Three crimped socket contacts sit in a rigid carrier that is about to be buried in molten PVC; this part closes the carrier from behind, holds the contacts and keeps the melt off their springs. With x from the connector's face, the carrier's rear is at x 29. Its pockets are 9.74 x 6.2 mm there, narrowing forward by 0.5 degrees a side. They span y 1.9 to 11.64 and −11.1 to −1.36 at z 0.9 to 7.1 (line, neutral), and y −5.14 to 4.6 at z −7.1 to −0.9 (earth). A flat neck, 7.4 x 0.7 mm, leaves each pocket along its outer wall, at y 4.2 to 11.6 and −8.8 to −1.4 (line, neutral) and −5.1 to 2.3 (earth); it is flat from x 26.1.

The contacts are already on their cores, so nothing can be threaded. The carrier has a 1.5 mm rib at y 0 from z 2 upward, and melt channels outside y ±7 at z −6.6 to −1.4; both must stay free. Two fins of the carrier, 24 mm wide, carry on the pockets' outer walls to x 54, with their inner faces at z ±7.1. Earth must stay apart from line and neutral until their insulation starts at x 38.5; the cores run together from x 46 and enter the jacket of an 8.2 mm cable at x 52. Yearly need: 200,000.

Since the contacts arrive on their wires, I make the cap open at its sides: they are laid on it, and the carrier is then pressed over everything. It is injection moulded in PBT-GF30 V0, stiff enough to keep a press fit under hot melt, and pulled along the axis.

Three plugs, 3 mm long, fill the pockets with 0.04 mm of interference across the width and 0.02 mm over the necks. Each is cut back by 0.7 mm where the neck passes, so it wedges the neck against the outer wall. A 0.2 mm chamfer leads it in, and a core from the front leaves walls of about 1.5 mm.

The 1.5 mm plate stops on the carrier's rear face, so melt pressure pushes the plugs home. It is notched for the melt channels and slotted 1.9 mm wide for the rib. From it a 1.8 mm fin runs back between earth and the live cores, and forks from x 40.5 to let the cable in.

The model, in CadQuery:

```python
"""Cap."""

import math
import cadquery as cq

POLE_PITCH, EARTH_OFFSET = 13, 8
POLES = [(POLE_PITCH / 2, EARTH_OFFSET / 2), (-POLE_PITCH / 2, EARTH_OFFSET / 2), (0, -EARTH_OFFSET / 2)]
DRAFT = 1
CORE_DRAFT = 0.5
WALL = 1.5
PLAY = 0.2
TIGHT = 0.04
INSERT_H = 17.6
INNER_R = 0.8
SEAT = 29
PLUG_L = 3
PLATE_W = 27
FIN_W, MIDDLE_T, FIN_END, FORK_AT, FORK_W, FORK_R = 24, 1.8, 54, 40.5, 12.5, 2.5
BARRIER_FOOT = 2
CHANNEL_Y = 7
CHANNEL_H = 5.2
STRIP_T = 0.7
BEND_R = 1.4
BOX_H = 5
WEB_Y = 4.4
NECK_W = 7.4
JOGGLE = 0.6
CONTACT_TURNS = [180, 180, 0]  # all necks face outward
FOLD_Y = WEB_Y - STRIP_T - BEND_R  # where the box and the barrel curl off the neck's strip
POCKET_H, NECK_Y = BOX_H + 2 * JOGGLE, FOLD_Y - NECK_W
POCKET_Y = (NECK_Y - TIGHT, WEB_Y + PLAY)
FIN_GAP = EARTH_OFFSET + POCKET_H  # the carrier's fins carry on the pockets' outer walls


def prism(x0, x1, w, h, r, taper=0, at=(0, 0)):
    """A rounded rectangle at x0, drawn to x1; it narrows by taper."""
    plane = cq.Plane(origin=(x0, *at), xDir=(0, 1, 0), normal=(math.copysign(1, x1 - x0), 0, 0))
    profile = cq.Sketch().rect(w, h)
    if r:
        profile = profile.vertices().fillet(r).reset()
    return cq.Workplane(plane).placeSketch(profile).extrude(abs(x1 - x0), taper=taper)


def bar(x0, x1, y0, y1, h, taper=0, r=0, z=0):
    """The same from y0 to y1, with sharp corners unless r is given."""
    return prism(x0, x1, y1 - y0, h, r, taper, ((y0 + y1) / 2, z))


def middle_fin(start):
    """It parts earth from line and neutral, and forks round the cable"""
    fork = (
        cq.Workplane("XY")
        .polyline([(FORK_AT, 0.5 - FORK_W / 2), (FIN_END, -FORK_W / 2), (FIN_END, FORK_W / 2), (FORK_AT, FORK_W / 2 - 0.5)])
        .close()
        .extrude(MIDDLE_T, both=True)
        .edges("|Z").edges("<X")
        .fillet(FORK_R)
    )
    return prism(start, FIN_END, FIN_W, MIDDLE_T, 0.4, CORE_DRAFT).cut(fork)


def channels():
    """Either side of the earth pocket. They lead the melt to the face early, so that it presses on the carrier from all sides alike"""
    return [prism(SEAT + WALL, 0, 2 * CHANNEL_Y, CHANNEL_H, INNER_R, -CORE_DRAFT, (side * 2 * CHANNEL_Y, -EARTH_OFFSET / 2)) for side in (1, -1)]


def cap_plate():
    plate = prism(SEAT, SEAT + WALL, PLATE_W, FIN_GAP - 2 * STRIP_T, 0.4)
    for channel in channels():
        plate = plate.cut(channel)
    return plate.union(middle_fin(SEAT + WALL))


# It goes between the contacts after crimping. Three tight plugs wedge their flat necks against the pockets' walls and shut out the melt
y0, y1, floor = POCKET_Y[0] - TIGHT / 2, POCKET_Y[1] + TIGHT / 2, STRIP_T - POCKET_H / 2
plug = (
    bar(SEAT, SEAT - PLUG_L, y0, y1, POCKET_H + TIGHT, CORE_DRAFT)
    .faces("<X").edges().chamfer(PLAY)
    .cut(
        cq.Workplane("XY", origin=(SEAT, FOLD_Y - NECK_W, floor - STRIP_T))
        .box(3 * PLUG_L, 2 * NECK_W, 2 * STRIP_T)
    )
    .cut(bar(SEAT - PLUG_L, SEAT - 0.5, y0 + WALL, y1 - WALL, POCKET_H - STRIP_T - 2 * WALL, DRAFT, INNER_R, STRIP_T / 2))
)

cap = cap_plate().cut(
    prism(SEAT, SEAT + WALL, WALL + 2 * PLAY, INSERT_H, 0.4, 0, (0, INSERT_H / 2 + BARRIER_FOOT - PLAY))
)  # the carrier's rib passes here
for (y, z), turn in zip(POLES, CONTACT_TURNS):
    cap = cap.union(plug.rotate((0, 0, 0), (1, 0, 0), turn).translate((0, y, z)))

result = cap
```
